Design the body tub of a small four-wheeled pipe robot, 20 a year. Datum: middle of its underside, x rearward, z up.

Gears 4 mm wide run at y = ±21.25. Turning Ø3 axles at x = ±27.5 and a fixed Ø3 pin at x = 0 lie at z = 8.5, with gears 13 mm across. Fixed Ø4 pins at x = ±13.75, z = 16.7 carry 21 mm gears. Both kinds of pin are 0.5 thinner at the inner end. Gears go in before their shafts. Hubs run at y = ±25.1.

The motor bracket sits at z = 1.5. Its Ø3 pegs at (-8, 0) and (18, 0) slide 2.4 forward into place, then M2 screws enter from below at (-20, 0) and (24, ±12).

The cover, 75.4 × 50.4 inside, laps z = 13.5 to 20, with lengthwise M2 screws and nuts at y = ±21.5, z = 17.5. Its inner corners are bevelled by 1.3 and stand on the tub at z = 13.5. A camera cradle, 32 wide, reaches over the front wall, with its underside at z = 20.3.

A wheel at y = 32.5 may take 10 N square to its axle. Drips must drain.

The tub has to locate ten shafts and bear four of them, for only 20 robots a year. I print it in PA12, which needs no mould and runs against greased steel, and ream the bores in line.

It is 75 × 50 × 20 mm with 1.5 mm walls. Two inner walls make gear channels 4.5 mm wide, so each shaft is held on both sides of its gear. The 10 N knock puts 24 N on the outer bore, or 24 / (3 × 1.2) = 6.7 MPa, since the bore's lead-in takes 0.3 mm of the wall. Axle bores have 0.07 mm of play. The pins' outer bores are 0.07 mm tight and their inner bores 0.5 mm smaller than the pins, so each pin stops on the inner wall.

Pairs of ribs hold the small gears until their shafts arrive. Slots guide the pegs, and the floor screws are countersunk to keep the ground clearance. Pockets behind the end walls take the cover's nuts. A Ø3.5 drain under each inner wall empties both the channel and the tub.

CAD program (CadQuery, mm):

```python
"""Chassis."""

import cadquery as cq
import math

SIDES = {"left": -1, "right": 1}
BASE = (True, True, False)
M2_CLEAR = 2.2
M2_SINK = 4.5
NUT_AF = 4
NUT_H = 1.6
NUT_PLAY = 0.1
LEAD_IN = 0.3
WHEEL_D = 50
AXLE_Z = WHEEL_D / 2
WHEELBASE = 55
MODULE = 0.5
SMALL_TEETH = 24
LARGE_TEETH = 40
GEAR_CENTRES = MODULE * (SMALL_TEETH + LARGE_TEETH) / 2
IDLER_X = WHEELBASE / 4
IDLER_Z = AXLE_Z + math.sqrt(GEAR_CENTRES**2 - IDLER_X**2)
AXLE_D = 3
PIN_D = 4
RUNNING = 0.07
PRESS = 0.07
PIN_STEP = 0.5  # the idlers' pins are so much thinner in the inner wall, and stop on it
TUB_L, TUB_W, TUB_H, TUB_R, WALL = 75, 50, 20, 8, 1.5
TUB_Z = 16.5  # ground clearance
CHANNEL = 4.5
INNER_WALL_TOP, INNER_WALL_END = 42, 12  # length of its level top; its height at the end walls
LAP = 6.5
NOTCH_W, NOTCH_H = 32.6, 1.5
SHELL_SCREW_Y, SHELL_SCREW_RISE, NUT_BOX = 21.5, 4, 2.6
FLOOR_SCREWS = [(-20, 0), (24, -12), (24, 12)]
PEGS, PEG_D, PEG_PLAY, PEG_RUN = [(-8, 0), (18, 0)], 3, 0.2, 2.4  # guide the motor bracket into mesh
SEAT_X, SEAT_L, SEAT_W, SEAT_GAP = 3.4, 1.2, 2.5, 0.35  # ribs that hold a small gear until its shaft is in
DRAIN_D = 3.5
GEAR_Y = TUB_W / 2 - WALL - CHANNEL / 2
PIN_L = CHANNEL + 2 * WALL
INNER_Y = TUB_W / 2 - PIN_L  # inner face of the inner walls
SHELL_Z = TUB_Z + TUB_H - LAP
SHELL_SCREW_Z = SHELL_Z + SHELL_SCREW_RISE
SHAFTS = [(k * IDLER_X, IDLER_Z, PIN_D) if k % 2 else (k * IDLER_X, AXLE_Z, AXLE_D) for k in range(-2, 3)]


def block(x0, x1, y0, y1, z0, z1):
    """A box between two corners."""
    centre = ((x0 + x1) / 2, (y0 + y1) / 2, (z0 + z1) / 2)
    return cq.Workplane("XY", origin=centre).box(abs(x1 - x0), abs(y1 - y0), abs(z1 - z0))


def wall_bores():
    """x, z, and the diameters in the outer and the inner wall, of a side's five bores."""
    return [(x, z, d + RUNNING, d + RUNNING) if abs(x) == WHEELBASE / 2 else (x, z, d - PRESS, d - PIN_STEP) for x, z, d in SHAFTS]


half_l, half_w = TUB_L / 2, TUB_W / 2
chassis = cq.Workplane("XY").box(TUB_L, TUB_W, TUB_H, centered=BASE).edges("|Y and <Z").fillet(TUB_R)

# two inner walls close the gear channels
room = (
    cq.Workplane("XY", origin=(0, 0, WALL))
    .box(TUB_L - 2 * WALL, TUB_W - 2 * WALL, TUB_H, centered=BASE)
    .edges("|Y and <Z")
    .fillet(TUB_R - WALL)
)
inner_y = half_w - 1.5 * WALL - CHANNEL
for side in SIDES.values():
    inner_wall = (
        cq.Workplane("XZ", origin=(0, side * inner_y, 0))
        .polyline([(-half_l, 0), (half_l, 0), (half_l, INNER_WALL_END), (INNER_WALL_TOP / 2, TUB_H),
                   (-INNER_WALL_TOP / 2, TUB_H), (-half_l, INNER_WALL_END)])
        .close()
        .extrude(WALL / 2, both=True)
    )
    room = room.cut(inner_wall)
chassis = chassis.cut(room)

# nuts for the shell's screws drop into pockets behind the end walls
screw_z = SHELL_SCREW_Z - TUB_Z
nut_r = (NUT_AF + NUT_PLAY) / 2
nut_side = 2 * nut_r / math.sqrt(3)
for end in (-1, 1):
    for side in SIDES.values():
        nut_box = block(end * (half_l - WALL), end * (half_l - WALL - NUT_BOX),
                        side * (INNER_Y + 1), side * (half_w - WALL), screw_z - 3.3, screw_z + 1.5)
        pocket = (
            cq.Workplane("YZ", origin=(end * (half_l - WALL), side * SHELL_SCREW_Y, screw_z))
            .polyline([(-nut_r, LAP), (-nut_r, -nut_side / 2), (0, -nut_side), (nut_r, -nut_side / 2), (nut_r, LAP)])
            .close()
            .extrude(-end * (NUT_H + NUT_PLAY))
        )
        screw = (
            cq.Workplane("YZ", origin=(end * half_l, side * SHELL_SCREW_Y, screw_z))
            .circle(M2_CLEAR / 2)
            .extrude(-end * (WALL + NUT_BOX))
        )
        chassis = chassis.union(nut_box).cut(pocket).cut(screw)

# two ribs under each small gear; the large gears lie on the small ones
for side in SIDES.values():
    gear_plane = cq.Workplane("XZ", origin=(0, side * GEAR_Y, 0))
    gears = (
        gear_plane.pushPoints([(x, z - TUB_Z) for x, z, _ in SHAFTS[::2]])
        .circle(MODULE * (SMALL_TEETH + 2) / 2 + SEAT_GAP)
        .extrude(SEAT_W, both=True)
    )
    ribs = (
        gear_plane.pushPoints([(x + way * SEAT_X, WALL + 0.5) for x, _, _ in SHAFTS[::2] for way in (-1, 1)])
        .rect(SEAT_L, 2)
        .extrude(SEAT_W / 2, both=True)
        .cut(gears)
    )
    chassis = chassis.union(ribs)

# the shell's corners stand on four ledges
ledges = (
    cq.Workplane("XY", origin=(0, 0, TUB_H - LAP))
    .rarray(TUB_L, TUB_W, 2, 2)
    .polygon(4, 2 * WALL)
    .extrude(LAP)
)
chassis = chassis.cut(ledges)

# notch under the camera cradle
chassis = chassis.cut(block(-half_l - WALL, -half_l + WALL, -NOTCH_W / 2, NOTCH_W / 2, TUB_H - NOTCH_H, TUB_H))

# in line through both walls: plain bearings for the axles, and seats for the idlers' pins
for side in SIDES.values():
    for x, z, outer_d, inner_d in wall_bores():
        place = (x, side * half_w, z - TUB_Z)
        bore = cq.Workplane("XZ", origin=place)
        lead_in = cq.Solid.makeCone(outer_d / 2 + LEAD_IN, outer_d / 2, LEAD_IN,
                                    pnt=cq.Vector(*place), dir=cq.Vector(0, -side, 0))
        chassis = (
            chassis.cut(bore.circle(inner_d / 2).extrude(side * (PIN_L + 1)))
            .cut(bore.circle(outer_d / 2).extrude(side * (WALL + 1)))
            .cut(cq.Workplane(obj=lead_in))
        )

# a drain under each inner wall empties the channel and the tub
drains = (
    cq.Workplane("XY")
    .pushPoints([(IDLER_X, side * inner_y) for side in SIDES.values()])
    .circle(DRAIN_D / 2)
    .extrude(2 * WALL)
)
chassis = chassis.cut(drains)

# slots for the motor bracket's pegs
slots = (
    cq.Workplane("XY")
    .pushPoints([(x + PEG_RUN / 2, y) for x, y in PEGS])
    .slot2D(PEG_RUN + PEG_D + PEG_PLAY, PEG_D + PEG_PLAY)
    .extrude(WALL)
)
chassis = chassis.cut(slots)

# countersunk from below, so that no head takes from the ground clearance
chassis = (
    chassis.faces("<Z")
    .workplane(origin=(0, 0, 0))
    .pushPoints(FLOOR_SCREWS)
    .cskHole(M2_CLEAR, M2_SINK, 90, depth=2 * WALL)
)

result = chassis
```
